- The main cross member of a root rake: it joins six tines and carries the lugs of two cylinders.
- Datum: the middle of its length, y along it.
- The outer tines' inner faces, at y = ±427.5, close its ends.
- Four more tines, 10 mm thick, are threaded on at ±86.5 and ±259.5. Their windows are 61 mm square with 11.5 mm corner radii, set on a corner.
- Two stays at ±225 carry everything to the loader.
- Cylinder lugs at ±305 and ±387: each pair takes 39.3 kN at a pin 102 mm off the beam's axis.
- Worst load: 9.4 kN on the point of one outer tine, acting 268 mm off the axis.
- Outdoors, in soil.
- 500 a year.

A root on an outer tine both bends and twists this member, so it is a closed tube: S355, 60 × 60 × 8, sawn square to 855 mm to fit between the outer tines.

Taking the nearer stay as the support, bending is 9.4 kN × 207.5 mm = 1.95 kNm, or 107 MPa across the corners. Twist is 9.4 kN × 268 mm = 2.5 kNm, or 59 MPa of shear. Together they make about 150 MPa against a yield of 355, which leaves room for the peaks at the welds.

Each cylinder adds 39.3 kN × 102 mm = 4.0 kNm of twist, but the tines on both sides of its lugs share that, at about 47 MPa.

The end welds seal the tube, so one wall has a 4 mm vent, 60 mm from the middle, which is closed last.

The model, in FreeCAD:

```python
"""Beam, drawn along z from the middle of its length; the brief's y is -z here."""

import FreeCAD as App
import Part
from FreeCAD import Vector

PLATE = 10
TINE_PITCH = 173
TINE_Y = [(i - 2.5) * TINE_PITCH for i in range(6)]
TUBE = 60
TUBE_R = 12
TUBE_WALL = 8
VENT_D = 4
BEAM_L = 2 * TINE_Y[-1] - PLATE
length = BEAM_L


def rounded_bar(width, radius):
    bar = Part.makeBox(width, width, length, Vector(-width / 2, -width / 2, -length / 2))
    long_edges = [e for e in bar.Edges if e.BoundBox.ZLength > length / 2]
    return bar.makeFillet(radius, long_edges)


bore = rounded_bar(TUBE - 2 * TUBE_WALL, TUBE_R - TUBE_WALL)
tube = rounded_bar(TUBE, TUBE_R).cut(bore)

# vent for welding, closed by the last weld
vent = Part.makeCylinder(
    VENT_D / 2, 2 * TUBE_WALL, Vector(-TUBE / 2, 0, TUBE), Vector(1, 0, 0)
)

result = tube.cut(vent)
Part.show(result)
```
